A height clamp on a music stand needs a thread at the mouth of a 12 mm steel tube whose wall is only 1.1 mm. The part holds an M4 × 0.7 thumb screw that passes through a 6 mm hole in the tube, 6 mm below the mouth, and presses on a 9.5 mm tube inside. The screw has 9.5 mm of thread from its tip, and its plated pitch diameter is 3.62 mm. Fingers can load it to about 625 N, and it is loosened and tightened at every use. The next section's fittings come down to 12 mm above the mouth, and a sliding part rises to 39 mm below it. The stand is used indoors with damp hands, and 30,000 of these are needed a year.

The tube wall is too thin for a useful thread, so the collar brings its own: 6 mm of M4, one and a half diameters, in an 8 mm boss. The boss ends 12 mm from the axis. With the tip on the inner tube, 7.25 mm of the screw is inside, within its 9.5 mm of thread. The hole is tapped 0.1 mm oversize to pass the plated screw.

Zinc die casting forms band and boss in one shot, and at 30,000 a year the die pays. The band is 12 mm high with a 2.5 mm wall, drafted 2° both ways from the middle. Its screw axis is at mid-height, so the top lies flush with the tube's mouth.

The bore is reamed to 11.98 mm for a light press fit. That is enough, because the screw through the tube's hole also keeps the collar from sliding off or turning. Edges are rounded 0.6 mm, and the finish is nickel.

The model, in CadQuery:

```python
"""Lower collar."""

import cadquery as cq

DRAFT = 2
BASE_D = 12
COLLAR_H, COLLAR_WALL, COLLAR_EDGE, BOSS_D, COLLAR_THREAD = 12, 2.5, 0.6, 8, 6
COLLAR_TIGHT = 0.02                         # a light press fit (0.06 once plated), which the screw in the tube's hole backs up
SCREW_M = 4
RING_D = 19


def boss(reach):
    """The boss for a thumb screw, along x."""
    return (
        cq.Workplane("YZ")
        .circle(BOSS_D / 2)
        .extrude(reach)
        .faces(">X")
        .edges()
        .fillet(COLLAR_EDGE)
    )


def collar_body(d):
    """Origin on the screw's axis."""
    return (
        cq.Workplane("XY")
        .circle(d / 2 + COLLAR_WALL)
        .extrude(COLLAR_H / 2, both=True, taper=DRAFT)
        .faces("<Z or >Z")
        .edges()
        .fillet(COLLAR_EDGE)
        .union(boss(d / 2 + COLLAR_THREAD))
    )


body = collar_body(BASE_D)
bore = BASE_D - COLLAR_TIGHT

result = (
    body
    .cut(cq.Workplane("XY").circle(bore / 2).extrude(COLLAR_H, both=True))
    .cut(cq.Workplane("YZ").circle(SCREW_M / 2).extrude(RING_D))
)
```
